The deck closes the top of a welder's generator cabinet and carries the press frame. Datum: middle of the cabinet's front edge, x to the right, y to the rear, in mm.

- It fills the tube frame's opening, x ±355, y 50 to 1000.
- Two 50 wide bearers run under it at x ±250. The press frame, about 400 kg with all it carries, stands on bars above them, with M10 bolts at y 110, 420, 730 and 940.
- Earthed copper straps, 60 wide, rise at x ±146, y 907. A live strap, 40 wide, rises at x 0, y 922 and needs 10 of air.
- M5 screws from above at (±172, 854), (±172, 992), (±161, 897) and (±161, 917); nobody can hold a nut below.
- Cable entries: 40 grommet at (-40, 140), M20 glands at (32, 127) and (32, 159), 16 grommet at (-335, 320). An M10 control at (-311, 135).
- 200 a year.

The press frame's bars stand right above the bearers, so its weight passes straight through and the deck is squeezed, not bent. Flat 3 mm S235 is enough, and it welds well to the tubes. I laser cut it, as all its features are holes. Its outline is 708 x 948, which leaves 1 mm all round for the weld to fill. At the opening's own size, 710 x 950, it wouldn't drop into a welded frame that has come out a little tight.

One window, 300 x 166 with 15 mm corners, takes all three straps. It spans x ±150 and y 822 to 988. Where it rises through the deck, the live strap then has 65 mm of air to the nearest edge, while the earthed ones may pass close to the sides.

The M10 bolts get 12 mm holes. The M5 places are 6.4 mm holes for press-in nuts, since the underside is out of reach. The cable holes follow their fittings: 40, 20.5 and 16 mm, and 10.5 mm for the control.

The part in CadQuery (millimetres):

```python
"""Deck. Its top is z = 0; x and y are the cabinet's."""

import cadquery as cq


def grid(us, vs):
    return [(u, v) for u in us for v in vs]


def both(u):
    return (-u, u)


def row(count, pitch, middle=0):
    return [middle + (k - (count - 1) / 2) * pitch for k in range(count)]


CLINCH_HOLE = {3: 4.2, 4: 5.4, 5: 6.4, 6: 8.7}
BASE_W = 810
BASE_D = 1050
TUBE = 50
DECK_T = 3
DECK_GAP = 1  # on every side, so that it drops into the welded frame; the weld fills it
OPEN_W = BASE_W - 2 * TUBE
OPEN_D = BASE_D - 2 * TUBE
BASE_Y = BASE_D / 2
BEARER_X = 250
FRAME_BOLT_Y = (110, 420, 730, 940)
DECK_WINDOW, DECK_WINDOW_Y = (300, 166), 905
DECK_CABLE, DECK_LEAD = (-40, 140), (-335, 320)
GLAND_HOLE = 20.5
GLAND_PITCH = 32
DECK_GLANDS = grid((32,), row(2, GLAND_PITCH, 143))  # the two M20 cable glands
SENSE_AT = (-311, 135)
LEAD_HOLE = 16
CHEEK = (300, 230, 12)
CHEEK_Y = 848
CHEEK_SCREW_X = 172
VANE_T = 2
VANE_PITCH = 12
ROTOR_VANES = 3
SPACER_L = VANE_PITCH - VANE_T
STATOR_SPLIT = 30
STATOR_Y, STATOR_L = CHEEK_Y + CHEEK[2] + SPACER_L, ROTOR_VANES * VANE_PITCH + VANE_T
REAR_STATOR_Y = STATOR_Y + STATOR_L + STATOR_SPLIT
REAR_CHEEK_Y = REAR_STATOR_Y + STATOR_L + SPACER_L
STRAP_SCREWS = grid(both(10), (0,))
BOND_Y = 907
BOND_X = 146
BOND_FOOT = 15

CHEEK_SCREWS = grid(both(CHEEK_SCREW_X), (CHEEK_Y + CHEEK[2] / 2, REAR_CHEEK_Y + CHEEK[2] / 2))
DECK_BOND_SCREWS = grid(both(BOND_X + BOND_FOOT), [BOND_Y + dy for dy, _ in STRAP_SCREWS])

window = (
    cq.Workplane("XY")
    .moveTo(0, DECK_WINDOW_Y)
    .rect(*DECK_WINDOW)
    .extrude(-DECK_T)
    .edges("|Z")
    .fillet(15)
)

result = (
    cq.Workplane("XY")
    .moveTo(0, BASE_Y)
    .rect(OPEN_W - 2 * DECK_GAP, OPEN_D - 2 * DECK_GAP)
    .extrude(-DECK_T)
    .cut(window)
    .pushPoints(grid(both(BEARER_X), FRAME_BOLT_Y))
    .hole(12)
    .pushPoints([DECK_CABLE])
    .hole(40)
    .pushPoints(DECK_GLANDS)
    .hole(GLAND_HOLE)
    .pushPoints([DECK_LEAD])
    .hole(LEAD_HOLE)
    .pushPoints([SENSE_AT])
    .hole(10.5)
    .pushPoints(CHEEK_SCREWS + DECK_BOND_SCREWS)
    .hole(CLINCH_HOLE[5])
)
```
